- Job: carry a control box in front of a machine's column and bring its cable back inside.
- Datum: the front face of an upright steel lug, 15 mm thick, behind the column.
- Box: its 4 mm steel back plate lies 194 to 198 mm in front of the datum, centred on the arm. The box is 450 mm wide, 82 mm deep with its back, and weighs 6 kg.
- Lug and back plate get holes to suit the arm. The lug is 55 mm wide.
- Cable: 8 mm, passing from the box to behind the lug.
- Load: the box's weight, and 200 N from an operator anywhere on its front.
- The box must not turn or sag. Oil mist.
- Quantity: 60 a year.

A tube carries bending and twist alike and hides the cable, so the arm is a piece of steel tube, 32 mm outside with 3 mm wall. Its 26 mm bore leaves room for the 8 mm cable and a grommet.

The worst bending is at the lug: 200 N at 276 mm plus 59 N at about 237 mm, together 69 N m. The section modulus is 1,815 mm³, so the stress is 38 MPa. Leaning down on the box's end adds 45 N m of twist, 12 MPa.

The tube passes through both plates and ends flush with their far faces: 15 + 194 + 4 = 213 mm. It can then be welded to both, which keeps the box from turning without a key or a clamp. S235 suits the welding. Two square saw cuts give it its length, but they leave the bore's edges sharp, and the grommet guards the cable only at the lug. Both edges of the bore are therefore chamfered by 0.5 mm before the tube is welded in, as the cable lies on the bare one in the box.

CAD program (build123d, mm):

```python
"""Panel arm. Its z runs to the front from the lug's rear face, 15 mm behind the datum."""

from build123d import *

COLUMN_T = 20
COLUMN_REAR = COLUMN_T / 2
PANEL_D = 78
PANEL_FRONT = -266
TUBE_D = 32
TUBE_WALL = 3
LUG_T = 15
BORE_EDGE = 0.5  # chamfer at both ends of the bore, as the cable lies on the one in the box
ON = (Align.CENTER, Align.CENTER, Align.MIN)
TUBE_L = COLUMN_REAR + LUG_T - PANEL_FRONT - PANEL_D
outer = TUBE_D
bore = TUBE_D - 2 * TUBE_WALL
length = TUBE_L

with BuildPart() as ring:
    Cylinder(outer / 2, length, align=ON)
    Cylinder(bore / 2, length, align=ON, mode=Mode.SUBTRACT)
    chamfer(ring.edges().filter_by(GeomType.CIRCLE).group_by(SortBy.RADIUS)[0], BORE_EDGE)

result = ring.part
```
